A robot's elbow joint ends in electronics that need a light cover, taken off for service. Heights count from the top of the foam gasket, squeezed to its working thickness, on the joint's axis.

- Housing rim under the gasket: 152 mm inside, 162 mm outside; the cover should continue its line
- Fixing points: three posts with M4 threads, tops at 13 mm, on a 94 mm circle at 30°, 150° and 270°; M4 × 8 button-head screws
- Tallest parts inside: a hose union up to 17.5 mm, near the middle, and a brake release stalk up to 16 mm, 68.5 mm out at 240°
- A pin must reach the stalk through a hole closed by a 5 mm rubber plug made for a 2.5 mm wall
- Screw heads sunk, no sharp edges
- Silver, indoors, dusty
- 200 a year

The cover carries no load, but it needs sunk screws, bosses and a clean rounded outside. I mould it in ABS with a 2.5 mm wall, which suits the release plug. Everything draws in one direction with 1.5° on the sides, so at 200 a year a simple mould without slides is enough. It is painted silver afterwards.

The height is 21 mm. Under the 2.5 mm roof that leaves 18.5 mm, 1 mm over the hose union. The rim is 162 mm across to follow the housing.

Three bosses reach down to the posts at 13 mm. They stop the cover there, so the screws can't crush the gasket. Each boss holds a well 5.5 mm deep, in which the screw's head disappears, over a 2.5 mm floor. A 5 mm hole stands over the stalk, and the top edge is rounded to about 7 mm.

CAD program (build123d, mm):

```python
"""Medium cap."""

import math
from dataclasses import dataclass
from typing import NamedTuple
from build123d import *

DRAFT = 1.5
CAP_GASKET_T = 3
CAP_SQUEEZE = 1
BOARD_T, CAP_WALL, CAP_R = 2, 2.5, 0.7
BALL_W = 7
SEAL_W = 4
LEVER_ANGLE = 240
RELEASE_HOLE = 5


class Port(NamedTuple):
    """A face that takes twelve screws and a dowel round a pilot bore."""
    d: float
    pilot: float
    pcd: float
    screw: int
    grip: float  # of the flange that is screwed to it
    length: float  # of the screws
    rim: float


MEDIUM_PORT = Port(d=162, pilot=132, pcd=145, screw=5, grip=8, length=16, rim=16)


class Core(NamedTuple):
    """What surrounds a joint's hollow shaft behind the motor"""
    name: str
    shaft: float
    tube: float
    tube_bore: float
    tip_bearing: tuple  # outside diameter and width; it centres the tube at the encoder
    brake_d: float
    brake_h: float
    brake_pcd: float
    lever: tuple  # the stalk of the brake's hand release: how far from the axis, its diameter and its height
    screw: int
    stud: float  # engaged length of posts and brake screws
    post_pcd: float
    posts: tuple
    disc_d: float
    disc_h: float
    reader_d: float
    board_d: float


LARGE_CORE = Core("Large", shaft=40, tube=25, tube_bore=22, tip_bearing=(32, 4), brake_d=84, brake_h=24, brake_pcd=76, lever=(68.5, 5, 69), screw=4, stud=6,
                  post_pcd=94, posts=(32, 10, 20), disc_d=60, disc_h=6, reader_d=104, board_d=128)


@dataclass(frozen=True)
class Size:
    """A joint module. z runs from its output face to its cap."""
    name: str
    core: Core
    port: Port  # what its output flange is screwed to
    barrel: float
    wall: float
    rim_z: float
    cap_h: float
    slope: float
    ring_d: float
    ring_h: float
    flange_d: float
    race_bore: float  # crossed roller bearing
    race_w: float
    track: float
    race_pcd: float
    race_screw: tuple
    gear_size: int  # strain wave gear, cup type
    ratio: int
    gear_d: float
    gear_pcd: float
    gear_screw: tuple
    gear_pilot: float
    cup_d: float
    cup_l: float
    spline_w: float
    wave_w: float
    boss_bore: float
    boss_t: float
    boss_pcd: float
    boss_screw: tuple
    plate_t: float
    plate_screw: tuple
    stack_screw: tuple  # four of them clamp bearing, gear and motor together
    ledge_t: float
    lead_notch: tuple  # in the housing's ledge: its width, and how far its round end is from the axis
    motor_d: float
    stator_d: float
    stator_bore: float
    stack: float
    end_turn: float

    race_z = property(lambda s: s.port.grip + 2)
    race_top = property(lambda s: s.race_z + s.race_w)
    cup_z = property(lambda s: s.race_top + 1)
    gear_z = property(lambda s: s.cup_z + s.cup_l)
    spline_z = property(lambda s: s.gear_z - s.spline_w)
    wave_top = property(lambda s: s.gear_z - 3.5)
    wave_z = property(lambda s: s.wave_top - s.wave_w)
    nose_z = property(lambda s: s.wave_z + SEAL_W + 1)
    motor_z = property(lambda s: s.gear_z + s.plate_t)
    ledge_z = property(lambda s: s.motor_z + s.plate_t)
    ledge_top = property(lambda s: s.ledge_z + s.ledge_t)
    ledge_bore = property(lambda s: s.motor_d + 1)
    front_z = property(lambda s: s.gear_z + SEAL_W)
    stack_z = property(lambda s: s.front_z + BALL_W + 1 + s.end_turn)
    rear_z = property(lambda s: s.stack_z + s.stack + s.end_turn + 1)
    brake_z = property(lambda s: s.rear_z + 12)
    disc_z = property(lambda s: s.brake_z + s.core.brake_h + 1)
    reader_z = property(lambda s: s.brake_z + s.core.posts[0])
    tube_top = property(lambda s: s.reader_z + BOARD_T + 1 + s.core.disc_h)
    board_z = property(lambda s: s.reader_z + BOARD_T + s.core.posts[1])
    post_top = property(lambda s: s.board_z + BOARD_T + s.core.posts[2])
    skirt_z = property(lambda s: s.ring_h + 0.5)
    cap_z = property(lambda s: s.rim_z + CAP_GASKET_T - CAP_SQUEEZE)


MEDIUM = Size("Medium", LARGE_CORE, MEDIUM_PORT, barrel=162, wall=5, rim_z=204, cap_h=21, slope=0, ring_d=162, ring_h=6, flange_d=154,
              race_bore=65, race_w=18, track=102, race_pcd=82, race_screw=(6, 25),
              gear_size=40, ratio=120, gear_d=135, gear_pcd=120, gear_screw=(6, 90), gear_pilot=106, cup_d=97, cup_l=53, spline_w=21, wave_w=20,
              boss_bore=32, boss_t=7, boss_pcd=50, boss_screw=(10, 20),
              plate_t=8, plate_screw=(4, 10), stack_screw=(5, 80), ledge_t=8, lead_notch=(20, 54), motor_d=105, stator_d=95, stator_bore=63, stack=32, end_turn=7)
CLEARANCE = {3: 3.4, 4: 4.5, 5: 5.5, 6: 6.6, 8: 9, 10: 11, 12: 13.5}
SOCKET_HEAD = {3: (5.5, 2.5), 4: (7, 3), 5: (8.5, 4), 6: (10, 5), 8: (13, 6), 10: (16, 8), 12: (18, 10)}  # head, key
BUTTON_HEAD = {3: (5.7, 1.65, 2), 4: (7.6, 2.2, 2.5), 5: (9.5, 2.75, 3), 6: (10.5, 3.3, 4)}  # head, height, key
POINT = math.tan(math.radians(20))  # of a 140 degree drill
UP = (Align.CENTER, Align.CENTER, Align.MIN)


class Holes(NamedTuple):
    """Like holes that enter one face. With a pitch they are tapped, to their depth."""
    face: Plane
    at: list
    d: float
    depth: float
    pitch: float = 0
    blind: bool = False
    sink: tuple = ()  # counterbore: diameter, depth
    cone: float = 0  # 90 degree countersink
    reamed: bool = False

    @property
    def drill(self):
        return round(round((self.d - self.pitch) * 10 + 0.01) / 10, 1)

    @property
    def drilled(self):
        return self.depth + 3 * self.pitch * self.blind

    def seats(self, frame=Location()):
        """Where the screws' heads bear."""
        return [frame * self.face.location * Pos(x, y, -self.sink[1] if self.sink else 0) for x, y in self.at]


def top(z):
    return Plane.XY.offset(z)


def ring_of(pcd, count, phase=0):
    return [(pcd / 2 * math.cos(a), pcd / 2 * math.sin(a)) for a in (math.radians(phase + 360 * k / count) for k in range(count))]


def clear(face, at, screw, depth, sunk=False):
    return Holes(face, at, CLEARANCE[screw], depth, sink=(SOCKET_HEAD[screw][0] + (0.5 if screw < 5 else 1), screw + 0.4) if sunk else ())


def half_section(points):
    """Half a turned piece's section, from its (radius, z) corners."""
    with BuildSketch(Plane.XZ) as sketch:
        with BuildLine():
            Polyline(*points, close=True)
        make_face()
    return sketch.sketch


def profile(*steps):
    """(diameter, z) corners as (radius, z); a third number chamfers that corner."""
    points, out = [Vector(s[0] / 2, s[1]) for s in steps], []
    for k, step in enumerate(steps):
        here, beside = points[k], (points[k - 1], points[(k + 1) % len(points)])
        out += [here + (p - here).normalized() * step[2] for p in beside] if len(step) > 2 else [here]
    return [(p.X, p.Y) for p in out]


def drill(*groups):
    """Cuts the holes into the part that is being built."""
    for h in groups:
        r, core = h.d / 2, h.drill / 2
        mouth = [(h.sink[0] / 2, 0), (h.sink[0] / 2, -h.sink[1]), (r, -h.sink[1])] if h.sink else [(h.cone / 2, 0), (r, r - h.cone / 2)] if h.cone else [(r, 0)]
        run_out = [(core, -h.depth), (core, -h.drilled)] if h.blind and h.pitch else []
        with BuildPart() as cutter:
            revolve(half_section([(0, 0), *mouth, (r, -h.depth), *run_out, (0, -h.drilled - core * POINT * h.blind)]), Axis.Z)
        with Locations(*[h.face.location * Pos(x, y) for x, y in h.at]):
            add(cutter.part, mode=Mode.SUBTRACT)


def barrel(d, z0, z1, mode=Mode.ADD, plane=Plane.XY):
    """A cylinder from z0 to z1 over the plane, in the part that is being built."""
    with Locations(plane.offset(z0)):
        Cylinder(d / 2, z1 - z0, align=UP, mode=mode)


def post_pattern(core):
    return ring_of(core.post_pcd, 3, 30)


def lever_spot(core):
    return ring_of(2 * core.lever[0], 1, LEVER_ANGLE)[0]


def sloped(s, z):
    """The plane of the cap's rim or top, at height z; it is level here, since this cap's slope is 0."""
    return Plane(Pos(0, 0, z) * Rot(0, -s.slope, 0))


def cap_body(s, wall=0):
    """The cap's outside, or with wall its inside; z = 0 lies in the middle of its rim."""
    lean, reach = math.tan(math.radians(DRAFT)), 20
    with BuildPart() as part:
        revolve(half_section(profile((0, -reach), (s.barrel - 2 * wall + 2 * lean * reach, -reach), (s.barrel - 2 * wall - 2 * lean * (s.cap_h + reach), s.cap_h + reach), (0, s.cap_h + reach))), Axis.Z)
        split(bisect_by=sloped(s, s.cap_h - wall), keep=Keep.BOTTOM)
        fillet(part.faces().filter_by(GeomType.PLANE).sort_by(Axis.Z)[-1].edges(), s.barrel / 24 - wall)
        if not wall:
            split(bisect_by=sloped(s, 0), keep=Keep.TOP)
    return part.part


def cap_room(s):
    """The cap's hollow, round its three screw bosses."""
    z, well = s.post_top - s.cap_z, BUTTON_HEAD[s.core.screw][0] + 2 * CAP_R
    with BuildPart() as part:
        add(cap_body(s, CAP_WALL))
        with Locations(*[(x, y, z) for x, y in post_pattern(s.core)]):
            Cone(well / 2 + 2, well / 2 + 3, s.cap_h, align=UP, mode=Mode.SUBTRACT)
        roof = max(part.faces().filter_by(GeomType.PLANE), key=lambda face: face.center().Z)
        fillet([edge for wire in roof.inner_wires() for edge in wire.edges()], CAP_R)
    return part.part


def cap_screw_z(s):
    return s.post_top - s.cap_z + CAP_WALL


def cap_skin(s):
    """The cap's outside, with its screw wells and the hole over the hand release."""
    well = BUTTON_HEAD[s.core.screw][0] + 2 * CAP_R
    with BuildPart() as release:
        barrel(RELEASE_HOLE, 0, 2 * s.cap_h, plane=Plane(Pos(*lever_spot(s.core))))
        split(bisect_by=sloped(s, s.cap_h - CAP_WALL), keep=Keep.TOP)
    with BuildPart() as part:
        add(cap_body(s))
        with Locations(*[(x, y, cap_screw_z(s)) for x, y in post_pattern(s.core)]):
            Cone(well / 2, well / 2 + 1, s.cap_h, align=UP, mode=Mode.SUBTRACT)
        fillet([e for e in part.edges().filter_by(GeomType.CIRCLE) if abs(e.radius - well / 2) < 0.001], CAP_R)
        drill(clear(top(cap_screw_z(s)), post_pattern(s.core), s.core.screw, CAP_WALL))
        add(release.part, mode=Mode.SUBTRACT)
    return part.part


s = MEDIUM

with BuildPart() as part:
    add(cap_skin(s))
    add(cap_room(s), mode=Mode.SUBTRACT)

result = part.part
```
